A gimbal and camera of 8 N hang under a drone on two rails, and each rail runs through two soft grommets. This part holds one grommet below the centre plate.

The rail's axis is 12.5 mm below the plate's underside and parallel to it. The grommet springs into a round 16 mm hole in a wall 5 mm thick, and its flanges are 21 mm across. The plate is 1.5 mm thick and has two 2.7 mm holes, 14 mm apart, square to the rail and centred over it.

In a hard landing one hanger sees less than 10 N, so weight matters more than strength. Its edges must not cut the grommet. It stays outdoors, under steady rotor vibration, and the owner removes it with a hex key. 8,000 a year.

The load is tiny, so the grommet and the screws set the size. The hanger is a 5 mm thick ring with a 16 mm bore and a 21 mm outside, the same as the grommet's flanges, which leaves a 2.5 mm wall. The ring runs up into a flat top, 21 mm wide and 12.5 mm above the rail's axis, which seats on the plate.

Two M2.5 threads, 14 mm apart, enter from the top. They are 5.3 mm deep. The drill goes to 6.1 mm and stops about 0.75 mm short of the bore, so there is no room for more. Metal threads can be undone again and again and take thread lock against vibration, which is why the part is aluminium 6061-T6 and not plastic.

The shape is one constant profile, so it is milled and then drilled and tapped in a jig. Tumbling takes off the burrs that would cut the grommet, and black anodising protects it outdoors.

CAD program (FreeCAD, mm):

```python
"""Rail hanger. The rail's axis is Z, through the middle of the ring; Y points up, and the plate's underside is at y = 12.5."""

import FreeCAD as App
import Part
from FreeCAD import Vector

THREAD = 2.5
PITCH = 0.45
TAP_DEPTH, DRILL_DEPTH = 5.3, 6.1
RAIL_DROP = 12.5
HANGER_D = 21
HANGER_T = 5
HANGER_BORE = 16
HANGER_SCREW_X = 7


def tapped_hole(deeper=0):
    """A blind M2.5 hole from z = 0 down: the thread, then the rest of the tap drill with its point."""
    core, tap, drill = (THREAD - PITCH) / 2, TAP_DEPTH + deeper, DRILL_DEPTH + deeper
    down = Vector(0, 0, -1)
    thread = Part.makeCylinder(THREAD / 2, tap, Vector(0, 0, 0), down)
    rest = Part.makeCylinder(core, drill - tap, Vector(0, 0, -tap), down)
    point = Part.makeCone(core, 0, 0.6 * core, Vector(0, 0, -drill), down)
    return thread.multiFuse([rest, point]).removeSplitter()


r, z = HANGER_D / 2, -HANGER_T / 2
left, right = Vector(-r, 0, z), Vector(r, 0, z)
top_left, top_right = Vector(-r, RAIL_DROP, z), Vector(r, RAIL_DROP, z)
profile = Part.Wire([
    Part.Arc(left, Vector(0, -r, z), right).toShape(),
    Part.LineSegment(right, top_right).toShape(),
    Part.LineSegment(top_right, top_left).toShape(),
    Part.LineSegment(top_left, left).toShape(),
])
hanger = Part.Face(profile).extrude(Vector(0, 0, HANGER_T))
hanger = hanger.cut(Part.makeCylinder(HANGER_BORE / 2, HANGER_T + 2, Vector(0, 0, z - 1)))
for s in (-1, 1):
    place = App.Placement(Vector(s * HANGER_SCREW_X, RAIL_DROP, 0), App.Rotation(Vector(1, 0, 0), -90))
    hanger = hanger.cut(tapped_hole().transformed(place.toMatrix()))

result = hanger
Part.show(result)
```
